Design the floor of a servo's gear train, which also carries the motor and sensor. Heights are from the top face of the 40.3 x 20.2 mm case below; X is from its middle.

- Case: recess 1.15 mm deep behind a 0.8 mm rim; 2.3 mm radius posts round 2 mm screws at X ±17.6, Y ±7.6. The cover's 3.3 mm spigots, 2.8 mm long, enter round them from height 3.
- Motor: X 9.05, face at -1, 5 mm pilot, M1.6 screws at Y ±6. Its 3.5 mm pinion reaches 2.7.
- Sensor: X -10, face at -1, 1.7 mm screws at Y ±6.8.
- Brass output post: X -10, foot 10 x 2.1 mm from -1. Its bearing, underside at 2.75, brings 360 N sideways.
- Gear-pin bushes, 4 x 1.5 mm: top faces at 1.3 (X 0.5) and 6.5 (X 10.1).
- A 14.7 mm wheel turns about X 0.5 from 1.35 to 2.35, meshing with the motor pinion. A drum of 9.5 mm bore, with a 16 mm toothed rim at its foot, turns about X 10.1 from 2.85.

It runs in grease. 20,000 a year.

Post, bushes, motor and sensor must all hold their places in one piece, so I mould it in PA6-GF30 with the post and both bushes as inserts.

The far bush sits almost straight above the motor pinion. A bridge carries it, 7.8 mm across at the foot and tapered 3°, so it stands inside the 9.5 mm drum. Its side toward X 0.5 is open, so the wheel can reach the pinion.

The 360 N on the post would rock a plain 1.5 mm floor. A 13 mm pedestal surrounds the foot, tied to walls and corners by 1.8 mm ribs and a 3.6 mm cross rib. Under the wheel only a sole 0.6 mm above the floor remains, which clears it.

A 1 mm plug with 0.1 mm of play locates the deck in the case's recess. Sockets of 3.4 mm take the cover's spigots. The sensor's screws form their threads in 1.35 mm holes; the motor's pass through at 1.8 mm.

The model, in build123d:

```python
"""Gear deck. The case's top face lies at Z = 29, so Z is the brief's height plus 29."""

import math
from collections import namedtuple
from build123d import *

LENGTH = 40.3
WIDTH = 20.2
CORNER_R = 1
DECK_Z = 29
COVER_Z = 32
ROOF_Z = 44
BORE_DRAFT = 0.5
LEAD_IN = 0.2
MOUTH = 0.3
SCREW_X, SCREW_Y = 17.6, 7.6
SCREWS = [(sx * SCREW_X, sy * SCREW_Y) for sx in (-1, 1) for sy in (-1, 1)]
RECESS_RIM = 0.8
RECESS_R = 1.6
POST_R = 2.3
SPIGOT_PLAY = 0.1
PILOT_PLAY = 0.04
DECK_LIP_H = 1
LIP_PLAY = 0.1
SPIGOT_D = 3.3
Gear = namedtuple("Gear", "teeth module shift thinned topped", defaults=[0])
MOTOR_PINION, FIRST_WHEEL = Gear(9, 0.3, 0.5, 0.02, 0.15), Gear(48, 0.3, -0.5, 0.02)
SECOND_PINION, THIRD_WHEEL = Gear(12, 0.4, 0.5, 0.02, 0.1), Gear(36, 0.4, -0.5, 0.02)
THIRD_PINION, OUTPUT_WHEEL = Gear(10, 0.5, 0.4, 0.01, 0.1), Gear(32, 0.5, -0.4, 0.01)
OUTPUT_X = -10
CENTRE_X = OUTPUT_X + THIRD_PINION.module * (THIRD_PINION.teeth + OUTPUT_WHEEL.teeth) / 2
FAR_X = CENTRE_X + SECOND_PINION.module * (SECOND_PINION.teeth + THIRD_WHEEL.teeth) / 2
MOTOR_X = CENTRE_X + MOTOR_PINION.module * (MOTOR_PINION.teeth + FIRST_WHEEL.teeth) / 2
EDGE = 0.1
CENTRE_PIN_Z = 28.8
FAR_PIN_Z = 34
BUSH_D = 4
BUSH_L = 1.5
BUSH_PROUD = 0.2
DECK_BUSHES = [Location((CENTRE_X, 0, CENTRE_PIN_Z)), Location((FAR_X, 0, FAR_PIN_Z))]
OUTPUT_Z = 31.75
Bearing = namedtuple("Bearing", "bore inner outer d width")
LOWER_BEARING = Bearing(6, 7.8, 10.2, 12, 3)
JOURNAL_PLAY = 0.01
BUSH_BOSS_D = 6.4
WHEEL_ROOM = 0.4
FLOOR_Z, FLOOR_T, TRAY_WALL, DECK_COLUMN_R = DECK_Z - DECK_LIP_H, 1.5, 1.5, 2.4
DECK_RIB_W, DECK_RIB_Z, DECK_RIB_ANGLES, DECK_RIB_R, CROSS_RIB_W, SOLE_W = 1.8, 31.5, (135, 180, 225), 0.6, 3.6, 7
PEDESTAL_D = 13
POST_H = 2.9
POST_FOOT_D = 10
POST_GROOVE_W = 0.8
POST_GROOVE_D = 8.8
POST_FILLET = 0.2
SOLE_Z = CENTRE_PIN_Z + BUSH_L - BUSH_PROUD
POST_D = LOWER_BEARING.bore - JOURNAL_PLAY
BRIDGE_D, BRIDGE_DRAFT, BRIDGE_Z, WINDOW_Z, WINDOW_FLAT = 7.8, 3, 34.5, 33.2, 1
MOTOR_PILOT_D = 5
MOTOR_SCREW_Y = 6
MOTOR_SCREW_HOLE = 1.8
POT_SCREW_Y = 6.8
POT_SCREW_PILOT = 1.35
BASE = (Align.CENTER, Align.CENTER, Align.MIN)
HANGING = (Align.CENTER, Align.CENTER, Align.MAX)


def level(z):
    return Plane.XY.offset(z)


def tip_d(gear):
    return gear.module * (gear.teeth + 2 + 2 * (gear.shift - gear.topped))


def corner_columns(radius):
    """Four corner fills, each rounded about its screw."""
    with BuildSketch() as columns:
        with Locations(*[(x + math.copysign(radius, x), y + math.copysign(radius, y)) for x, y in SCREWS]):
            RectangleRounded(4 * radius, 4 * radius, radius)
    return columns.sketch


def recess(inset):
    """The recess in each end of the centre case, which spares the four screw posts."""
    long, wide = LENGTH - 2 * (RECESS_RIM + inset), WIDTH - 2 * (RECESS_RIM + inset)
    with BuildSketch() as outline:
        Rectangle(long, wide)
        add(corner_columns(POST_R + inset), mode=Mode.SUBTRACT)
        fillet([v for v in outline.vertices() if abs(v.X) > long / 2 - 0.01 or abs(v.Y) > wide / 2 - 0.01], RECESS_R - inset)
    return outline.sketch


def slope(x, z, angle):
    """A plane through (x, z) that falls toward +X by angle."""
    return Plane((x, 0, z), z_dir=(math.sin(math.radians(angle)), 0, math.cos(math.radians(angle))))


def bush_blank():
    """The outside of a pin bush, and so the room that it takes in a moulding; its mouth is at the top."""
    with BuildPart() as blank:
        Cylinder(BUSH_D / 2, BUSH_L, align=BASE)
        chamfer(blank.edges().group_by(Axis.Z)[-1], EDGE)
    return blank.part


def bridge_window():
    """The room under the bridge: the motor pinion's chamber, open toward the first wheel."""
    floor_top = FLOOR_Z + FLOOR_T
    with BuildPart() as window:
        with BuildSketch(level(floor_top)) as foot:
            with Locations((FAR_X, 0)):
                Circle(BRIDGE_D / 2)
        extrude(amount=WINDOW_Z - floor_top, taper=BRIDGE_DRAFT)
        extrude(foot.sketch, amount=-FLOOR_T)
        split(bisect_by=slope(MOTOR_X - WINDOW_FLAT, WINDOW_Z, 90 - BORE_DRAFT), keep=Keep.BOTTOM)
        with BuildSketch(level(FLOOR_Z)):
            with Locations((MOTOR_X, 0)):
                Circle((MOTOR_PILOT_D + PILOT_PLAY) / 2)
        extrude(amount=WINDOW_Z - FLOOR_Z, taper=BORE_DRAFT)
    return window.part


def post_blank():
    """The outside of the output post, and so the room that it takes in the deck: a bearing seat on a wide, grooved foot."""
    seat, foot, groove, foot_h, top = POST_D / 2, POST_FOOT_D / 2, POST_GROOVE_D / 2, SOLE_Z - FLOOR_Z, OUTPUT_Z + POST_H - FLOOR_Z
    low, high = (foot_h - POST_GROOVE_W) / 2, (foot_h + POST_GROOVE_W) / 2
    with BuildPart() as blank:
        with BuildSketch(Plane.XZ) as section:
            Polygon((0, 0), (foot, 0), (foot, low), (groove, low), (groove, high), (foot, high), (foot, foot_h), (seat, foot_h),
                    (seat, top - MOUTH), (seat - MOUTH, top), (0, top), align=None)
            fillet([v for v in section.vertices() if abs(v.X - seat) + abs(v.Y - foot_h) < 0.01], POST_FILLET)
        revolve(axis=Axis.Z)
    return blank.part


def pedestal():
    """Moulded over the post's foot, and tied by ribs to the walls, the corners and the centre pin's bush."""
    floor_top, rim, land = FLOOR_Z + FLOOR_T, PEDESTAL_D / 2, LOWER_BEARING.inner / 2
    with BuildPart() as boss:
        with BuildSketch(level(floor_top)) as plan:
            Circle(rim)
            Rectangle(CROSS_RIB_W, WIDTH)
            for angle in DECK_RIB_ANGLES:
                Rectangle(WIDTH, DECK_RIB_W, rotation=angle, align=(Align.MIN, Align.CENTER))
            with Locations(((CENTRE_X - OUTPUT_X) / 2, 0)):
                SlotCenterToCenter(CENTRE_X - OUTPUT_X, SOLE_W)
            fillet([v for v in plan.vertices() if math.hypot(v.X, v.Y) < rim + 0.01 and abs(v.Y) > 0.01], DECK_RIB_R)
            with Locations((-OUTPUT_X, 0)):
                Rectangle(LENGTH - TRAY_WALL, WIDTH - TRAY_WALL, mode=Mode.INTERSECT)
        extrude(amount=DECK_RIB_Z - floor_top)
        # The bearing's inner ring stands on a land; under the first wheel only the sole is left
        with Locations((0, 0, DECK_RIB_Z)):
            Cone(land + MOUTH, land, OUTPUT_Z - DECK_RIB_Z, align=BASE)
        with Locations((CENTRE_X - OUTPUT_X, 0, SOLE_Z)):
            Cylinder(tip_d(FIRST_WHEEL) / 2 + WHEEL_ROOM, POST_H, align=BASE, mode=Mode.SUBTRACT)
    return boss.part


floor_top, bridge_top = FLOOR_Z + FLOOR_T, FAR_PIN_Z + BUSH_L - BUSH_PROUD
with BuildPart() as deck:
    # Tray on a plug that enters the centre case
    with BuildSketch(level(FLOOR_Z)):
        add(recess(LIP_PLAY))
    extrude(amount=DECK_LIP_H)
    chamfer(deck.edges().group_by(Axis.Z)[0], LEAD_IN)
    with BuildSketch(level(DECK_Z)):
        RectangleRounded(LENGTH, WIDTH, CORNER_R)
    extrude(amount=COVER_Z - DECK_Z, taper=BORE_DRAFT)
    with BuildSketch(level(COVER_Z)):
        Rectangle(LENGTH - 2 * TRAY_WALL, WIDTH - 2 * TRAY_WALL)
        add(corner_columns(DECK_COLUMN_R), mode=Mode.SUBTRACT)
    extrude(amount=floor_top - COVER_Z, mode=Mode.SUBTRACT)
    # Pedestal of the output post, and the bridge over the motor pinion
    with Locations((OUTPUT_X, 0)):
        add(pedestal())
    with BuildSketch(level(floor_top)):
        with Locations((FAR_X, 0)):
            Circle(BRIDGE_D / 2)
    extrude(amount=BRIDGE_Z - floor_top, taper=BRIDGE_DRAFT)
    with BuildSketch(level(BRIDGE_Z)):
        with Locations((FAR_X, 0)):
            Circle(BUSH_BOSS_D / 2)
    extrude(amount=bridge_top - BRIDGE_Z, taper=BRIDGE_DRAFT)
    add(bridge_window(), mode=Mode.SUBTRACT)
    # Seats and holes
    with Locations(*DECK_BUSHES):
        add(bush_blank(), mode=Mode.SUBTRACT)
    with Locations((OUTPUT_X, 0, FLOOR_Z)):
        add(post_blank(), mode=Mode.SUBTRACT)
    with Locations(*[(x, y, COVER_Z) for x, y in SCREWS]):
        socket = (SPIGOT_D + SPIGOT_PLAY) / 2
        Cylinder(socket, COVER_Z - DECK_Z, align=HANGING, mode=Mode.SUBTRACT)
        Cone(socket, socket + LEAD_IN, LEAD_IN, align=HANGING, mode=Mode.SUBTRACT)
    with BuildSketch(level(FLOOR_Z)):
        with Locations((MOTOR_X, -MOTOR_SCREW_Y), (MOTOR_X, MOTOR_SCREW_Y)):
            Circle(MOTOR_SCREW_HOLE / 2)
        with Locations((OUTPUT_X, -POT_SCREW_Y), (OUTPUT_X, POT_SCREW_Y)):
            Circle(POT_SCREW_PILOT / 2)
    extrude(amount=ROOF_Z - FLOOR_Z, mode=Mode.SUBTRACT)

result = deck.part
```
